- Plunger rod of a hand cookie press, fed down one 3.5 mm step a stroke for 32 strokes, then no further.
- Datum: foot z = 0, axis x = y = 0.
- Foot: a plastic piston is moulded round the lowest 10.5 mm and must not pull off.
- Top: a knob's socket covers z = 208 to 222; a 2.9 mm screw crosses it at x = 1, z = 212.1.
- Guides and pawls take a section up to 8 × 8 mm. The guides bear on the face at x = −4 and on the sides.
- Pawls: 1 mm hard plates that reach in from +x to x = 2.8. The holding pawl's underside is at z = 132.8 with the rod lowest. The drive pawl's is 25.7 mm higher and sinks 5.7 mm each stroke.
- Load: 300 N along the rod, at times 600 N.
- Mass: 40 g at most.
- Touches food, washed by hand.
- 200,000 a year.

Mass rules out a solid bar: 8 × 8 × 222 mm of steel with teeth weighs about 105 g. A channel folded from 1 mm strip weighs 34 g. At the tooth roots it still has 17 mm² of section, so 600 N gives 35 MPa in plain compression. But the pawls push at x = 3.4, which is 4.95 mm off the section's centroid. With a second moment of 65 mm⁴, that bending adds 600 × 4.95 × 3.85 / 65 = 176 MPa at the notched edges. The sum is about 210 MPa, where soft 304 starts to yield; the 300 N of normal work gives half of that.

The teeth are notched in the edges of both flanges, 1.7 mm deep. Their flat sides face up, for the pawls to hold and to push. A 2.9 mm ramp leads out of each notch, so that a pawl can climb it. Above the 39th tooth a long gap lets the drive pawl run idle after the last portion. The top end is ramped as a lead-in.

Each pawl bears on 2 × 1.2 × 1 mm = 2.4 mm². That is 125 MPa in work and 250 MPa at overload, where soft 304 beds in a little. That and the bending at the tooth roots rule out soft strip. Quarter-hard 304 yields only at about 500 MPa and still folds round the 1 mm inside radius, so the rod must be made of that.

Two holes near the foot let the piston's plastic flow through and lock. A third takes the knob's screw. A progressive die makes the rod, and polishing removes the burrs.

CAD program (FreeCAD, mm):

```python
"""Rod."""

import FreeCAD as App
import Part
from FreeCAD import Vector

HEAD_Z = 128
KNOB_Z = 221
DISC_Z, NECK_L = 7, 15  # ring and head each take this length of the barrel
WALL = 2.5
FLOOR_Z = HEAD_Z + NECK_L
FLOOR_TOP = FLOOR_Z + WALL
DISC_T = 1
BARREL_Z = DISC_Z + DISC_T
HOLD_GAP = 0.1
TEETH_APART = 7
ROD_W, TOOTH_PITCH, TOOTH_DEPTH, TOOTH_LAND, TOOTH_RAMP = 8, 3.5, 1.7, 0.3, 2.9
ROD_L, ROD_T, ROD_BEND, ROD_HOLE_D, ROD_HOLE_X, LIFT_TEETH = 222, 1, 1, 3.1, 1, 32
PISTON_T = 3.5
KEY_HOLES = (3, 7.7)
END_GAP = 1.2  # under the piston once it has sprung back from the last stroke
KNOB_SCREW = (ROD_HOLE_X, 6.5, 3.8)  # with this screw out, the plunger leaves the head for washing
PISTON_Z, LIFT = BARREL_Z + END_GAP, LIFT_TEETH * TOOTH_PITCH
ROD_Z = PISTON_Z + PISTON_T
LOW_TOOTH, TEETH = FLOOR_TOP - HOLD_GAP - LIFT - ROD_Z, LIFT_TEETH + TEETH_APART


def tooth_line():
    """(depth, height) along a flange's edge. Above the top tooth a long gap lets the drive pawl run idle, and the end is ramped as a lead-in."""
    tops = [LOW_TOOTH + k * TOOTH_PITCH for k in (*range(TEETH), TEETH + 2)]
    points = [(0, 0)]
    for z, following in zip(tops, tops[1:]):
        tip = following - TOOTH_LAND
        points += [(0, z), (TOOTH_DEPTH, z), (TOOTH_DEPTH, tip - TOOTH_RAMP), (0, tip)]
    return [*points, (0, ROD_L - TOOTH_RAMP), (TOOTH_DEPTH, ROD_L)]


ROD_HOLES = [*KEY_HOLES, KNOB_Z + KNOB_SCREW[2] - ROD_Z]


def rounded_bar(x, length, width, radius):
    """Bar of the rod's height from x on, with its two upright edges at x rounded."""
    bar = Part.makeBox(length, width, ROD_L, Vector(x, -width / 2, 0))
    edges = [e for e in bar.Edges if e.BoundBox.XMax < x + 0.1 and e.BoundBox.ZLength > ROD_L / 2]
    return bar.makeFillet(radius, edges)


def make_rod():
    half = ROD_W / 2
    channel = rounded_bar(ROD_T - half, 2 * ROD_W, ROD_W - 2 * ROD_T, ROD_BEND)
    outline = [*[(half - depth, z) for depth, z in tooth_line()], (ROD_W, ROD_L), (ROD_W, 0)]
    points = [Vector(x, -ROD_W, z) for x, z in outline]
    teeth = Part.Face(Part.makePolygon([*points, points[0]])).extrude(Vector(0, 2 * ROD_W, 0))
    rod = rounded_bar(-half, ROD_W + half, ROD_W, ROD_BEND + ROD_T).cut(channel).cut(teeth)
    for z in ROD_HOLES:
        rod = rod.cut(
            Part.makeCylinder(ROD_HOLE_D / 2, 2 * ROD_W, Vector(ROD_HOLE_X, -ROD_W, z), Vector(0, 1, 0))
        )
    return rod.removeSplitter()


result = make_rod()
Part.show(result)
```
